Design the pale decorative strip on the black wheel cap of a garden robot. It should read as one continuous five-lobed line, leave the cap's centre open, and never come loose in rain, sun or brushing grass.

The cap is ASA, domed to a radius of 352 mm. Its recess is 2.6 mm deep, with a floor 1.8 mm thick that follows the dome. The recess is a circle of radius 82.8 mm, broken by five raised fingers, 12.4 mm wide at the tip and 14.6 mm at the rim, that reach in to radius 44.8 mm; the corners at the rim have a 6.3 mm radius. The floor has ten 3.1 mm holes: five at radius 38.25 mm on the fingers' lines, five at 79.9 mm halfway between. We join the two by ultrasonic welding. Quantity: 80,000 a year.

The strip is moulded in ASA, the cap's own plastic: the two weld well and weather alike.

Its outer edge follows the recess with 0.3 mm of play. I make it 5.2 mm wide round the rim and let it widen to 12.5 mm at the tips of the fingers, where the inner pegs need room.

Ten pegs, 3 mm at the tip and drafted, find the holes and hold the thin strip in place while it is welded. Round each peg stands a ring-shaped energy director, 0.4 mm high with a 90° edge. Ten small rings melt at known places; one long ridge could flash along the visible edge. The five rings at the rim still end only 0.15 mm from the strip's edges. Each holds 2.1 mm³, which fills the strip's width once the gap under it is down to 0.15 mm; pressed flush, pale melt would show on the black floor. So the welder must stop by depth, with the strip still 0.2 mm proud.

The strip is 2.6 mm thick. Before welding, the directors hold it 0.4 mm proud of the dome, and it sinks to 0.2 mm proud as they melt. Top and back both follow the dome, so the thickness is even and the mould can part along that curve.

The part in CadQuery (millimetres):

```python
"""Wheel trim."""

import math
import cadquery as cq

DIRECTOR_H = 0.4  # energy directors, 90 degrees, drawn before they melt
DRAFT = 0.75
CAP_TOP = 39
CAP_DOME = 352
CAP_WALL = 1.8
CAP_DISH = 2.6
LOBES, TRIM_R, TRIM_W, TRIM_PROUD = 5, 82.5, 5.2, 0.4
FINGER_TIP, FINGER_R, TRIM_TIP, TRIM_TIP_R, PEG_D = 44.5, 6.5, 32, 11.8, 3
DIRECTOR_R = 2.05  # a ring of energy director stands round each of the trim's pegs


def tan(degrees):
    return math.tan(math.radians(degrees))


def polar(r, degrees):
    return r * math.cos(math.radians(degrees)), r * math.sin(math.radians(degrees))


def post(d, root, tip, at=(0, 0), draft=DRAFT):
    """A boss, or the core pin of a hole, along z: d at its tip and drafted towards its root."""
    height = abs(tip - root)
    return cq.Solid.makeCone(d / 2 + height * tan(draft), d / 2, height, cq.Vector(*at, root), cq.Vector(0, 0, tip - root))


def turned(points):
    """A profile of corners (r, z), revolved about z."""
    return cq.Workplane("XZ").polyline(points).close().revolve(360, (0, 0, 0), (0, 1, 0))


def lobes(radius, tip, tip_r, corner):
    """The five-lobed outline: a circle with five fingers reaching in to tip."""
    finger = (
        cq.Workplane("XY")
        .moveTo(*polar(tip_r, 92))
        .threePointArc((-tip_r, 0), polar(tip_r, -92))
        .lineTo(60, -tip_r - 2.1)
        .lineTo(60, tip_r + 2.1)
        .close()
        .extrude(2 * CAP_TOP)
        .translate((tip + tip_r, 0, 0))
    )
    outline = cq.Workplane("XY").circle(radius).extrude(2 * CAP_TOP)
    for k in range(LOBES):
        outline = outline.cut(finger.rotate((0, 0, 0), (0, 0, 1), k * 360 / LOBES))
    return (
        outline.edges("|Z")
        .filter(lambda e: abs(math.hypot(e.Center().x, e.Center().y) - radius) < 0.01)
        .fillet(corner)
    )


def dome(drop):
    """All that lies more than drop under the cap's face."""
    return cq.Workplane("XY").sphere(CAP_DOME).translate((0, 0, CAP_TOP - drop - CAP_DOME))


def pegs():
    return [polar(r, a + k * 360 / LOBES) for k in range(LOBES) for r, a in (((TRIM_TIP + FINGER_TIP) / 2, 0), (TRIM_R - TRIM_W / 2, 180 / LOBES))]


back, flank = CAP_DISH - DIRECTOR_H, DIRECTOR_H + 0.05
director = turned([(DIRECTOR_R - flank, 0.05), (DIRECTOR_R, -DIRECTOR_H), (DIRECTOR_R + flank, 0.05)]).val()
trim = (
    lobes(TRIM_R, FINGER_TIP, FINGER_R, 6)
    .cut(lobes(TRIM_R - TRIM_W, TRIM_TIP, TRIM_TIP_R, 1.5))
    .cut(dome(back).rotate((0, 0, 0), (0, 0, 1), 90 / LOBES))
    .intersect(dome(-TRIM_PROUD))
)
for p in pegs():
    radial = cq.Vector(*p, math.sqrt(CAP_DOME ** 2 - p[0] ** 2 - p[1] ** 2))
    root = radial + cq.Vector(0, 0, CAP_TOP - back - CAP_DOME)
    seat = cq.Plane(root, cq.Vector(0, 1, 0).cross(radial), radial)
    trim = trim.union(cq.Workplane(obj=post(PEG_D, root.z + 1, root.z - DIRECTOR_H - CAP_WALL, p)))
    trim = trim.union(cq.Workplane(obj=director.moved(cq.Location(seat))))

result = trim
```
